At the end of each of a drone's four arms a position lamp shines outward, and this piece closes the tube over it. The tube is 40 mm outside and 38.4 mm inside, and ends level with a clamp ring 46.4 mm across; holes for screws through its wall begin 6.9 mm in from the end. A round lamp board, 33 mm across and 1.6 mm thick, must be held square at the tube's end with its LEDs facing out, and takes 0.7 W. Spray, sunlight and 45 °C air are normal, and 1,200 are wanted a year.

The piece must be clear, tough and closed against spray, and it has to locate both the tube and the board. Polycarbonate does this in one moulding, in a clear UV-stabilised grade, since the plain one yellows and turns brittle in sunlight. At 1,200 a year a small tool is cheaper than turning and polishing clear bar.

A spigot of 38.1 mm enters the bore with 0.15 mm of play all round for a sealant. It is 6 mm long, so it ends before the screw holes. A 45 mm flange covers the tube's end and stays inside the clamp ring's outline.

The board drops into the spigot from behind and rests on a ledge about 1 mm wide, level with the tube's end. The ledge stops it only outward, so a bead of the same sealant, a neutral, alkoxy-cure silicone that spares the copper and the polycarbonate, holds it from behind, where 4.4 mm of the spigot is left. The cap rises 16 mm, with a 2 mm roof, and has twelve ribs outside. The inside widens toward its mouth and the ribs have 1.5° of draft, so the mould parts at the flange and the gate can sit in its rim.

The model, in build123d:

```python
"""Lamp lens. A ribbed cap with a spigot for the tube and a ledge for the lamp board. Its flange lies on z = 0."""

from build123d import *

ARM_D = 40
TUBE_WALL = 0.8
LAMP_D = 45
LAMP_H = 16
LAMP_RIBS = 12
LAMP_SPIGOT = 6
LAMP_BOARD = 33

spigot, ledge = ARM_D / 2 - TUBE_WALL - 0.15, LAMP_BOARD / 2
with BuildPart() as lens:
    with BuildSketch(Plane.XZ) as half:
        Polygon((0, LAMP_H), (0, LAMP_H - 2), (ledge - 1.4, LAMP_H - 2), (ledge - 1, 0), (ledge + 0.05, 0), (ledge + 0.2, -LAMP_SPIGOT), (spigot - 0.1, -LAMP_SPIGOT),
                (spigot, 0), (LAMP_D / 2, 0), (LAMP_D / 2 - 0.05, 2), (18, 2), (17.6, LAMP_H), align=None)
        fillet(half.vertices().group_by(Axis.Y)[-1].sort_by(Axis.X)[-1], 1.5)
    revolve()
    with BuildSketch(Plane.XY.offset(2)):
        with PolarLocations(19.7, LAMP_RIBS):
            RectangleRounded(5.2, 3.6, 1)
    extrude(amount=LAMP_H - 4, taper=1.5)

result = lens.part
```
